Please design the white front cover of a driverless floor scrubber; 200 a year. Datum: floor, centreline, drive axle; the front is toward −y.

- Side panels meet it at y = −340. Their surface stands 317 mm out at z = 359, 325 from z = 394 to 450, and, carried on above their top edge, 279 at z = 1,104.
- The lower cover ends at z = 357, the top cap starts at 1,105.
- A black face panel, 3 mm thick, is glued on its front. Seen from the front it is 520 wide, starts at z = 822 and runs to the top. Its lower edge is flat for 260, then turns up in radii of 120 (68°) and 260 (27°).
- A camera looks out level at z = 785: lenses 28 mm to each side, their front at y = −627, view 87° wide.
- The frame offers screw points at (±284, −490, 420) and (±260, −460, 900).

Stay behind the bumper's front, y = −684. Trolleys and people will knock it, and it gets wiped with detergent.

At 200 a year a cover 745 mm high doesn't repay an injection tool, so it is vacuum formed in ABS, routed and painted. The 3 mm wall is what forming must leave: the sheet spans about 0.46 m² and is drawn over 1.09 m² of tool, ends included, so it starts 8 mm thick (8 × 0.46 / 1.09 = 3.4 on average). ABS takes knocks and paint well. The sides have 2.5° of draft so that the sheet leaves the tool.

The shell runs from z = 359 to 1,104, which leaves 2 mm to the lower cover and 1 mm to the cap. Its lowest 35 mm tucks in by 8, as the side panels do.

A bevel 75 wide sinks the face's seat by 15, so the glued panel lies below the surface around it and its edge is sheltered. The opening behind the panel is drawn in 25 at the sides and below, which leaves that much land for glue.

The camera looks through a slot 84 × 16. The slot lies about 12 mm ahead of the lenses, where the view is 2 × (28 + 12) = 80 wide. A flat land round it, 3 deep, gives a window a level seat behind. No screw pierces the front: blocks glued inside will reach the frame's screw points.

The part in CadQuery (millimetres):

```python
"""Front shell."""

import math
import cadquery as cq

WALL = 3
FRONT_Y = -668
HALF_W = 325
FRONT_SEAM_Y = -340
FRONT_FULL = 3.6
PLAN_DRAFT = 2.5
SHELL_Z, WAIST_Z, TUCK = 359, 394, 8  # the shell tucks in below its waist
LEAN_Z, TOP_Z, LEAN, NARROW = 450, 1116, 70, 48  # above LEAN_Z the front leans back and narrows
SHELL_TOP_Z = 1104
BEVEL_W, BEVEL_DEEP, BEVEL_GIRTH, BEVEL_R = 75, 15, 335, 210  # the bevel round the face
FACE_Z, FACE_FLAT, FACE_ARCS = 822, 130, ((120, 68), (260, 27))  # radius and angle of the cheeks
FACE_LAP = 25
SLOT_Z, SLOT_W, SLOT_H = 785, 84, 16
LAND_W, LAND_H, LAND_DEEP = 128, 34, 3  # the flat round the slot


def leaning(z):
    return (max(z - LEAN_Z, 0) / (TOP_Z - LEAN_Z)) ** 2


def tucked(z):
    return TUCK * min(max((WAIST_Z - z) / (WAIST_Z - SHELL_Z), 0), 1)


def corner(half, y0, y1, full):
    """A quarter of the plan, from the middle line at y1 round to the seam at y0."""
    points = []
    for k in range(241):
        turn = math.radians(k * 90 / 240)
        reach = (math.sin(turn) ** full + abs(math.cos(turn)) ** full) ** (-1 / full)
        depth = (y1 - y0) * reach * math.cos(turn)
        width = half - abs(depth) * math.tan(math.radians(PLAN_DRAFT))
        points.append(cq.Vector(width * reach * math.sin(turn), y0 + depth))
    return points


def girth(points):
    run = [0]
    for a, b in zip(points, points[1:]):
        run.append(run[-1] + (b - a).Length)
    return run


def inward(points, depths):
    """Each point of a plan line moved in by its depth; the line keeps its ends on the middle and the seam."""
    moved = []
    last = len(points) - 1
    for k, (point, depth) in enumerate(zip(points, depths)):
        if k == 0:
            normal = cq.Vector(0, 1)
        elif k == last:
            normal = cq.Vector(-1, 0)
        else:
            way = (points[k + 1] - points[k - 1]).normalized()
            normal = cq.Vector(-way.y, way.x)
        moved.append(point + normal * depth)
    return moved


def spaced(points, count):
    run = girth(points)
    spots = [points[0]]
    for k in range(1, count):
        s = run[-1] * k / count
        i = sum(r <= s for r in run) - 1
        spots.append(points[i] + (points[i + 1] - points[i]) * ((s - run[i]) / (run[i + 1] - run[i])))
    return [*spots, points[-1]]


def bevel(around, z):
    """How far the bevel round the face sets the front back, at a distance round the girth."""
    across, below = around - (BEVEL_GIRTH - BEVEL_R), FACE_Z + BEVEL_R - z
    outside = math.hypot(max(across, 0), max(below, 0)) - BEVEL_R
    knee = lambda v: (v + math.hypot(v, 8)) / 2
    return BEVEL_DEEP * (knee(BEVEL_W - outside) - knee(-outside)) / BEVEL_W


def front_points(z):
    points = corner(HALF_W - NARROW * leaning(z), FRONT_SEAM_Y, FRONT_Y + LEAN * leaning(z), FRONT_FULL)
    return spaced(inward(points, [tucked(z) + bevel(around, z) for around in girth(points)]), 20)


def plan_line(half, z):
    """A spline from the -x seam to the +x seam through the points of its +x half."""
    points = [cq.Vector(-p.x, p.y, z) for p in half[:0:-1]] + [cq.Vector(p.x, p.y, z) for p in half]
    return cq.Edge.makeSpline(points, parameters=[float(k) for k in range(len(points))])


def front_line(z, inset):
    return plan_line(inward(front_points(z), [inset] * 21), z)


def between(a, b):
    """The outline between two lines that run the same way."""
    return cq.Wire.assembleEdges(
        [
            a,
            cq.Edge.makeLine(a.endPoint(), b.endPoint()),
            b,
            cq.Edge.makeLine(b.startPoint(), a.startPoint()),
        ]
    )


def within(line, back):
    """The outline between a line and its chord, carried on by the vector back."""
    a, b = line.startPoint(), line.endPoint()
    back = cq.Vector(*back)
    return cq.Wire.assembleEdges([line, *cq.Wire.makePolygon([b, b + back, a + back, a]).Edges()])


def front_levels(low, high):
    """The front's rows that cover two heights; all its lofts share them."""
    step = (SHELL_TOP_Z - WAIST_Z) / 36
    return [WAIST_Z + k * step for k in range(40) if low - step + 0.01 < WAIST_Z + k * step < high + step - 0.01]


def front_body(inset, low, high):
    """All that lies behind the front's surface between two heights."""
    rows = [within(front_line(z, inset), (0, 20)) for z in front_levels(low, high)]
    return cq.Workplane(obj=cq.Solid.makeLoft(rows))


def front_wall(levels):
    """The wall behind the front's surface, through the given heights."""
    rows = [between(front_line(z, 0), front_line(z, WALL)) for z in levels]
    return cq.Workplane(obj=cq.Solid.makeLoft(rows))


def dish(floor, width, height, radius, slope, rise, grow=0):
    """A formed hollow, rising from its floor at a slope off the floor's normal; grown by a wall, it is the hump behind it."""
    more = grow * math.tan(math.radians(45 - slope / 2))
    outline = cq.Sketch().rect(width + 2 * more, height + 2 * more).vertices().fillet(radius + more)
    return floor.workplane(offset=-grow).placeSketch(outline).extrude(rise + grow, taper=-slope)


def face_opening(less=0):
    """The face as seen from the front, drawn in by less and cut straight through."""
    x, z, turn = FACE_FLAT, FACE_Z + less, 0
    half = cq.Workplane("XZ", origin=(0, FRONT_SEAM_Y, 0)).moveTo(0, z).lineTo(x, z)
    for radius, angle in FACE_ARCS:
        r = radius - less
        cx, cz = x - r * math.sin(turn), z + r * math.cos(turn)
        middle = turn + math.radians(angle) / 2
        turn += math.radians(angle)
        x, z = cx + r * math.sin(turn), cz - r * math.cos(turn)
        half = half.threePointArc((cx + r * math.sin(middle), cz - r * math.cos(middle)), (x, z))
    top_x, top_z = x + 105 * math.cos(turn), z + 105 * math.sin(turn)
    half = half.lineTo(top_x, top_z).lineTo(0, top_z).close().extrude(400)
    return half.union(half.mirror("YZ"))


SLOT_LAND = (LAND_W, LAND_H, 10, 62, 6)


def slot_floor():
    """A workplane below the front's surface at the slot: its x is level, its z points out."""
    rise = front_points(SLOT_Z + 4)[0].y - front_points(SLOT_Z - 4)[0].y
    surface = cq.Plane(
        origin=(0, front_points(SLOT_Z)[0].y, SLOT_Z),
        xDir=(1, 0, 0),
        normal=(0, -8, rise),
    )
    return cq.Workplane(surface).workplane(offset=-LAND_DEEP)


hump = dish(slot_floor(), *SLOT_LAND, WALL).intersect(
    front_body(WALL / 2, SLOT_Z - 60, SLOT_Z + 60), clean=False
)
slot = (
    cq.Workplane("XZ", origin=(0, FRONT_SEAM_Y, 0))
    .center(0, SLOT_Z)
    .slot2D(SLOT_W, SLOT_H)
    .extrude(400)
)

result = (
    front_wall(front_levels(WAIST_Z, SHELL_TOP_Z))
    .union(hump, clean=False)
    .cut(dish(slot_floor(), *SLOT_LAND), clean=False)
    .cut(face_opening(FACE_LAP), clean=False)
    .cut(slot, clean=False)
    .union(front_wall((SHELL_Z, WAIST_Z)), clean=False)
)
```
